The root of a robot's forearm hangs beside the elbow and holds the forearm's roll joint. Design the far half of its skin. Datum: the elbow's pitch axis is y, the origin lies in the arm's middle plane, and the roll axis points down (−z) at x = 75.

- The elbow's rounded end, 40 mm in radius, turns about the origin between y = −77 and y = 29.5. At one end of its travel the elbow's side, behind that round, comes down to z = −48 above this shell. Stay out of its way.
- Core: a 65 mm ring round the roll axis, z −110 to −88, with an M3 thread in its far side at z = −106, facing −y.
- A metal band, 65.4 mm across, begins at z = −126 and is left visible. Above it, up to z = −110, lies the rim of the roll joint's housing, 65 mm across.
- The near half meets this one at y = 0 below z = −100; from there the joint line slants to y = 29.5 at z = −64.
- It carries no load and must come off with the core in place. 20 a year.

What limits this shell is the elbow turning above it, so I stop it with a flat wall at z = −50, outside the elbow's 40 mm circle and 2 mm below the lowest reach of its side. Below that it is a 2 mm skin that narrows to a 75 mm round at the band. PA12 printing makes the slanted joint line and the closed top without a tool.

The core's one thread decides the fixing. An 8 mm pad inside reaches to the ring at y = −32.5, and the M3 screw clamps a 1.5 mm floor there, with its head in a 6.4 mm seat below the surface. One screw alone would let the shell swing, so the lower end has an inward lip, 2 mm thick with a 66 mm bore. It sits round the housing's 65 mm rim, just above the band, with 0.5 mm of gap, steadies the shell and closes the slot between skin and metal.

With the screw out, the shell lifts off sideways.

The part in build123d (millimetres):

```python
"""Forearm root shell."""

import math
from functools import cache
from types import SimpleNamespace as Sizes
from build123d import *

FOREARM, FOREARM_OFFSET = 331, 75  # A4 to A6, along and across A5
A5_FACE = 167
A4_FACE = 30
WALL, SEAM = 2, 0.5  # printed shells; the gap on each side of a turning seam
FAR = 200  # beyond every shell
BAND_START = -126
ELBOW_ROOM = -50
FOREARM_ROOT_ROWS = [
    (0, 0, 135, 38.5, A4_FACE + SEAM, 36, 59, 4, 3.8),
    (30, -30, 135, 38.5, A4_FACE + SEAM, 36, 59, 4, 3.8),
    (45, -45, 137, 38.5, 8, 29, 58, 2.3, 3.6),
    (59, -59, 145, 39.5, -24, 17, 56, 2.1, 3.5),
    (71, -74, 158, 41.5, -36, 8, 53, 2.1, 3.2),
    (FOREARM_OFFSET, -94, 173, 38, -37.5, 3, 50, 2, 2.8),
    (FOREARM_OFFSET, -110, 180, 37.5, -37.5, 1, 46, 2, 2.6),
    (FOREARM_OFFSET, BAND_START, 180, 37.5, -37.5, 0, 37.5, 2, 2)]
SEAT_D = 6.4
CLEAR = {2: 2.2, 2.5: 2.9, 3: 3.4, 4: 4.5, 5: 5.5, 6: 6.6, 8: 9}
INNER_RING = 10
FRONT_WALL = 10
WINDING = 3
FLANGE_THICK = 4
FLANGE_SPIGOT = 2
BRAKE_THICK = 12
BRAKE_PCD = 32
PILLAR_LONG = 20


def joint_size(**sizes):
    j = Sizes(**sizes)
    j.motor_front = j.gear_rear + FRONT_WALL
    j.rear = j.motor_front + WINDING + j.stack + WINDING + FLANGE_SPIGOT
    j.brake_back = j.rear + FLANGE_THICK + BRAKE_THICK
    j.board = j.rear + FLANGE_THICK + PILLAR_LONG
    j.body_d, j.rim_d, j.link_pcd, j.plug_r = j.od + 5, j.od + 12, j.od + 6.5, j.brake / 2 + 3.5
    j.head_seat = j.gear_rear + 6.5 - j.ring_screw
    j.flex_seat = INNER_RING + j.boss_thick
    j.ring_holes = bolt_circle(j.ring_pcd, j.ring_count, 180 / j.ring_count)
    j.link_holes = bolt_circle(j.link_pcd, j.link_count, 180 / j.link_count)
    j.out_holes, j.dowel = bolt_circle(j.out_pcd, 6, 30), (-j.dowel_r, 0)
    j.flex_holes, j.clock_pin = bolt_circle(j.flex_pcd, j.flex_count), polar(j.link_pcd / 2, j.clock)
    j.pillars, j.brake_holes = bolt_circle(j.od - 7, 3, 60), bolt_circle(BRAKE_PCD, 3, 60)
    return j


def polar(r, angle):
    return r * math.cos(math.radians(angle)), r * math.sin(math.radians(angle))


def bolt_circle(pcd, count, first=0, centre=(0, 0)):
    return [(centre[0] + x, centre[1] + y) for x, y in (polar(pcd / 2, first + 360 * k / count) for k in range(count))]


SMALL = joint_size(name="Small", gear=14, od=53, hub=32, cup=36, gear_front=22, gear_rear=28, ring_screw=30, ring_count=6, link_count=4, clock=202.5,
                   gear_d=50, ring_pcd=44, boss=23, boss_thick=2.4, cup_bore=11, clamp=24.5, clamp_round=1.2,
                   out_screw=3, out_pcd=25, dowel_r=13, flex_screw=4, flex_count=6, flex_pcd=17, stator=38, rotor=24, stack=8, brake=38,
                   watts=40, amps=2.5, holds=0.32, rated=9, peak=24, speed=180, grams=(150, 60, 50, 14, 28, 55, 12, 68))
SMALL.rim_holes = bolt_circle(SMALL.link_pcd, 8)  # the small housing mounts in steps of 45 degrees
BAND_D = 65.4
A5_FIXED = Plane((FOREARM_OFFSET, 0, A5_FACE - FOREARM), (0, 1, 0), (0, 0, -1))


def side_plane(y):
    """The plane at y, drawn in (x, z); it faces -y."""
    return Plane.XZ.offset(-y)


def rod(d, start, end):
    start, end = Vector(start), Vector(end)
    return Solid.make_cylinder(d / 2, (end - start).length, Plane(start, z_dir=end - start))


def rounded(points):
    """A face from corners (x, y) or (x, y, radius)."""
    with BuildSketch(mode=Mode.PRIVATE) as sketch:
        with BuildLine():
            Polyline([p[:2] for p in points], close=True)
        make_face()
        for x, y, radius in (p for p in points if len(p) == 3):
            fillet(sketch.vertices().sort_by_distance((x, y, 0))[0], radius)
    face = sketch.face()
    return face if face.normal_at().Z > 0 else -face


def spun(profile):
    """A half section (radius, z), turned about z."""
    return Solid.revolve(Plane.XZ * rounded(profile), 360, Axis.Z)


def disc(d, x=0, y=0):
    return Face(Wire.make_circle(d / 2, Plane((x, y, 0))))


def cut(plane, faces, depth):
    """Sinks faces, drawn on the plane, into the part; a negative depth goes along the plane's normal."""
    extrude([plane * face for face in faces], depth, dir=-plane.z_dir, mode=Mode.SUBTRACT)


def drill(plane, points, d, depth):
    cut(plane, [disc(d, *p) for p in points], depth)


def half_section(row, side):
    """One flank of a skin's section, from its far side to its near side."""
    x, z, heading, half, far, mid, near, n_far, n_near = row
    across = Vector(math.cos(math.radians(heading)), 0, -math.sin(math.radians(heading))) * side
    points = []
    for k in range(17):
        c, s = polar(1, -90 + 180 * k / 16)
        n, deep = (n_far, mid - far) if s < 0 else (n_near, near - mid)
        full = (abs(c) ** n + abs(s) ** n) ** (-1 / n)
        points.append(Vector(x, mid + deep * full * s, z) + across * half * full * c)
    way = across * half * math.pi / 16
    return Edge.make_spline(points, [way, -way], parameters=list(range(17)), scale=False)


def even(rows, count=26):
    """Rows at even steps, on curves that pass through the given ones and never overshoot them."""
    steps = [math.hypot(math.dist(a[:2], b[:2]), max(abs(b[i] - a[i]) for i in (3, 4, 6)) / 2) for a, b in zip(rows, rows[1:])]
    rates = [[(v - u) / h for u, v in zip(a, b)] for a, b, h in zip(rows, rows[1:], steps)]
    slopes = [rates[0], *([2 * p * q / (p + q) if p * q > 0 else 0 for p, q in zip(a, b)] for a, b in zip(rates, rates[1:])), rates[-1]]
    out = []
    for i in range(count):
        s, k = i * sum(steps) / (count - 1), 0
        while k < len(steps) - 1 and s > steps[k]:
            s, k = s - steps[k], k + 1
        t, h = s / steps[k], steps[k]
        out.append([(1 + 2 * t) * (1 - t) ** 2 * a + t * (1 - t) ** 2 * h * p + t * t * (3 - 2 * t) * b + t * t * (t - 1) * h * q
                    for a, b, p, q in zip(rows[k], rows[k + 1], slopes[k], slopes[k + 1])])
    return out


def sculpt(rows, wall=0, barrel=None):
    """A smooth solid through the rows, or the room inside its wall. barrel: the row (0 or -1) that is turned round y to close that end."""
    outer, laid = even(rows), []
    for k, row in enumerate(outer):
        a, b = outer[max(k - 1, 0)], outer[min(k + 1, len(outer) - 1)]
        thick = [wall * min(math.hypot(1, (b[i] - a[i]) / math.dist(a[:2], b[:2])), 2.6) for i in (3, 4, 6)]
        laid.append([*row[:3], row[3] - thick[0], row[4] + thick[1], row[5], row[6] - thick[2], *row[7:]])
    loft = Solid.make_loft([Wire([half_section(row, 1), half_section(row, -1)]) for row in laid])
    if barrel is None:
        return loft
    pivot = Vector(laid[barrel][0], 0, laid[barrel][1])
    lid = min(loft.faces().filter_by(GeomType.PLANE), key=lambda f: f.distance_to(pivot))
    dome = Face.revolve(half_section(laid[barrel], 1 if barrel == 0 else -1), 180, Axis(pivot, (0, 1, 0)))
    return Solid(Shell([*(f for f in loft.faces() if not f.is_same(lid)), dome])).fix()


@cache
def forearm_root_skin(wall=0):
    floor, ceiling = A4_FACE + wall, ELBOW_ROOM - wall  # the far side is relieved where the elbow passes
    return sculpt(FOREARM_ROOT_ROWS, wall, 0) - Solid.extrude(Plane.YZ * rounded([(floor, 60), (-60, 60), (-60, ceiling), (floor, ceiling)]), (140, 0, 0))


def shell_stud(j, frame):
    """On the far side of a ring: where the shell's screw goes in."""
    return frame.origin.X, frame.origin.Z - frame.z_dir.Z * (j.rear + 4)


def far_side(*line):
    """All on the far side of a parting line of (y, z), with z rising."""
    return Solid.extrude(Plane.YZ.offset(-FAR) * rounded([(-FAR, -2 * FAR), (line[0][0], -2 * FAR), *line, (line[-1][0], 2 * FAR), (-FAR, 2 * FAR)]), (2 * FAR, 0, 0))


def posts(points, d, y0, y1):
    return [rod(d, (x, y0, z), (x, y1, z)) for x, z in points]


def half_shell(skin, parting, near, bosses=()):
    add(skin())
    add(skin(WALL).cut(*bosses) if bosses else skin(WALL), mode=Mode.SUBTRACT)
    add(parting, mode=Mode.SUBTRACT if near else Mode.INTERSECT)


def stud_seat(j, frame):
    """A sunk seat for the screw that goes into a core's ring."""
    at, ring = [shell_stud(j, frame)], side_plane(-j.rim_d / 2)
    drill(ring, at, CLEAR[3], -10)
    drill(ring.offset(1.5), at, SEAT_D, -10)


def stud_pad(j, frame):
    return posts([shell_stud(j, frame)], 8, -FAR, -j.rim_d / 2)


def lip(z, x, inside):
    return [Pos(x, 0, 0) * spun([(inside / 2, z - WALL), (50, z - WALL), (50, z + WALL), (inside / 2, z + WALL)])]


FOREARM_ROOT_PARTING = far_side((0, -100), (A4_FACE - SEAM, -64))

with BuildPart() as shell:
    half_shell(forearm_root_skin, FOREARM_ROOT_PARTING, False, stud_pad(SMALL, A5_FIXED) + lip(BAND_START, FOREARM_OFFSET, BAND_D + 0.6))
    stud_seat(SMALL, A5_FIXED)

result = shell.part
```
